Where a servo's lead leaves the case, something has to hold it so that a child's tug doesn't reach the solder joints, and to keep the plastic edge from chafing it. The lead is flat, 3.6 x 1.2 mm, and passes through an opening 5.4 mm wide and 3.0 high in a 1.2 mm wall; a case joint runs along the opening's top edge, so the part is laid against the upper half and the lower half closes on it. From the wall's inner face a circuit board begins 1.16 mm inward, and from its outer face nothing may stand out more than 0.8 mm, or the servo won't enter its mounting hole. Plan for 200,000 a year.

Rubber can grip the lead and cushion it at once, so this is a compression-moulded NBR bush with a slot the exact size of the lead. Its neck is 5.4 mm wide but 3.4 high in a 3.0 mm opening, so closing the case squeezes it by 0.4 mm onto the cores. A drop of glue fixes lead to bush.

A pull then has to drag the inner flange through the wall. That flange is 6.6 x 4.2 mm, 0.6 mm larger than the opening all round, and 0.8 mm thick, which fits in front of the board. The neck is 1.3 mm long for the 1.2 mm wall. Outside, a tapered nose 0.5 mm thick with rounded corners stops the bush being pushed in, and still lets the servo through its mounting hole. How hard a tug it survives needs a pull test.

CAD program (CadQuery, mm):

```python
"""Lead bush. Its axis is z, from the inner flange outward; the groove takes the case's wall."""

import cadquery as cq

WALL = 1.2
CLEAR = 0.1
CORE_D = 1.2
BUSH_W, BUSH_H, BUSH_LIP, BUSH_FLANGE_T, BUSH_NOSE_L, BUSH_R, BUSH_TAPER = 5.4, 3.0, 0.6, 0.8, 0.5, 0.5, 15  # the case passes a 32 x 17 cut-out with its bush
BUSH_SQUEEZE = 0.4  # the case squeezes the bush's neck onto the lead


flange = (
    cq.Workplane("XY")
    .rect(BUSH_H + 2 * BUSH_LIP, BUSH_W + 2 * BUSH_LIP)
    .extrude(BUSH_FLANGE_T)
    .edges("|Z")
    .fillet(BUSH_R)
)
neck = (
    cq.Workplane("XY")
    .rect(BUSH_H + BUSH_SQUEEZE, BUSH_W)
    .extrude(BUSH_FLANGE_T + WALL + CLEAR)
)
nose = (
    cq.Workplane("XY")
    .workplane(offset=BUSH_FLANGE_T + WALL + CLEAR)
    .placeSketch(
        cq.Sketch()
        .rect(BUSH_H + 2 * BUSH_LIP, BUSH_W + 2 * BUSH_LIP)
        .vertices()
        .fillet(2 * BUSH_R)
    )
    .extrude(BUSH_NOSE_L, taper=BUSH_TAPER)
)
slot = (
    cq.Workplane("XY")
    .slot2D(3 * CORE_D, CORE_D, 90)
    .extrude(BUSH_FLANGE_T + WALL + CLEAR + BUSH_NOSE_L)
)

result = flange.union(neck).union(nose).cut(slot)
```
